Three identical tubes, screwed end to end, reach from a hand pump to the floor of a drum. The top one also carries the pump.

- Pump inlet: tapped M32 × 2, 16 mm deep. The strainer at the bottom has a male M32 × 2 thread, 12 mm long.
- Together they reach at least 950 mm below the inlet's face; each fits a 400 mm carton.
- A bung adapter with a 32.5 mm bore slides on the top tube and grips it anywhere down to 267 mm below that face.
- Load: 50 N sideways, 265 mm above the inlet's face.
- All joints airtight, made up by hand with PTFE tape.
- Everything passes a 50 mm hole.
- Acids and alkalis, 50 °C.
- Moulds can't form threads.
- 15,000 a year.

Each tube is 344 mm long and enters its neighbour by 14 mm, so three add 990 mm. They are moulded in PP on two cores, and the threads are cut afterwards.

The male thread tapers 1:16 and wedges in the parallel one, so the taped joint seals without a shoulder. The other end is a 37.5 mm socket with six ribs, 42.4 mm across, for a wet hand to turn.

The outside stays at 32 mm for the adapter. The bore is narrowest, 20.4 mm, at 60 mm from the male end, and widens away from there for the cores' draft. That puts the thickest wall, 5.8 mm, near the thread that holds the pump, where 50 × 265 = 13,250 Nmm gives about 7 MPa. The worst place is the adapter's lowest position: 50 × 532 = 26,600 Nmm, or about 13 MPa.

The model, in FreeCAD:

```python
"""Suction tube. The male thread starts at z = 0; the socket has six ribs.

In use z runs downward, and the pump inlet's face is at z = 14 on the top tube.
"""

import FreeCAD as App
import Part
from FreeCAD import Vector
from math import radians, tan

DRAFT = 0.6
SLOPE = tan(radians(DRAFT))
TUBE_THREAD = (32, 2, 30.1)  # M32 x 2, a taper thread in a parallel one
TAPER = 1 / 16
SOCKET_DEPTH = 17
TAP_LEAD = 3.2
THREAD_LEAD = 1.3  # the chamfer that starts a male thread
TUBE_D, TUBE_L = 32, 344
TUBE_GAUGE = 12
TUBE_BORE, TUBE_WAIST = 20.4, 60  # the wall is thickest near the male thread, which carries the pump
SOCKET_D, SOCKET_L, SOCKET_RIB_D, SOCKET_RIB_W = 37.5, 25, 42.4, 1.8


def turned(*points):
    """A solid of revolution about Z from its (radius, place) points."""
    outline = Part.makePolygon([Vector(x, 0, z) for x, z in points + points[:1]])
    return Part.Face(outline).revolve(Vector(0, 0, 0), Vector(0, 0, 1), 360)


def tapped(thread, mouth, depth):
    """(radius, place) along a tapped hole, from its mouth down to the end of the tap's lead."""
    d, _, core = thread
    return [(d / 2, mouth), (d / 2, mouth - depth), (core / 2 + TAP_LEAD * SLOPE, mouth - depth), (core / 2, mouth - depth - TAP_LEAD)]


def taper_end(thread, gauge, length):
    """(radius, distance from the end) along a taper thread. From its gauge length on, the crests stay at the nominal size."""
    r, lead = thread[0] / 2, (thread[0] - (gauge - THREAD_LEAD) * TAPER) / 2
    return [(lead - THREAD_LEAD, 0), (lead, THREAD_LEAD), (r, gauge), (r, length)]


def waist(r, low, high, middle):
    """(radius, place) down a bore whose two cores meet at its narrowest."""
    return [(r + (high - middle) * SLOPE, high), (r, middle), (r + (middle - low) * SLOPE, low)]


r, shoulder, floor = TUBE_D / 2, TUBE_L - SOCKET_L, TUBE_L - SOCKET_DEPTH - TAP_LEAD
rib, flank = SOCKET_RIB_D / 2, (SOCKET_RIB_D - TUBE_D) / 2

socket = Part.makeCylinder(SOCKET_D / 2, SOCKET_L, Vector(0, 0, shoulder))
socket_rib = Part.Face(Part.makePolygon([
    Vector(r, -SOCKET_RIB_W / 2 - flank, shoulder),
    Vector(rib, -SOCKET_RIB_W / 2, shoulder),
    Vector(rib, SOCKET_RIB_W / 2, shoulder),
    Vector(r, SOCKET_RIB_W / 2 + flank, shoulder),
    Vector(r, -SOCKET_RIB_W / 2 - flank, shoulder),
])).extrude(Vector(0, 0, SOCKET_L))
for i in range(6):
    socket = socket.fuse(socket_rib.rotated(Vector(0, 0, 0), Vector(0, 0, 1), 60 * i))
socket = socket.removeSplitter().common(
    turned((0, shoulder), (r, shoulder), (rib + 1, shoulder + 2), (rib + 1, TUBE_L), (0, TUBE_L))
)

tube = socket.fuse(turned((0, 0), *taper_end(TUBE_THREAD, TUBE_GAUGE, shoulder), (0, shoulder)))

# the tapped hole ends in a flat step, 2.1 mm wide, where the narrower bore begins
bore = tapped(TUBE_THREAD, TUBE_L, SOCKET_DEPTH) + waist(TUBE_BORE / 2, 0, floor, TUBE_WAIST)
tube = tube.cut(turned((0, 0), (0, TUBE_L), *bore))

result = tube.removeSplitter()
Part.show(result)
```
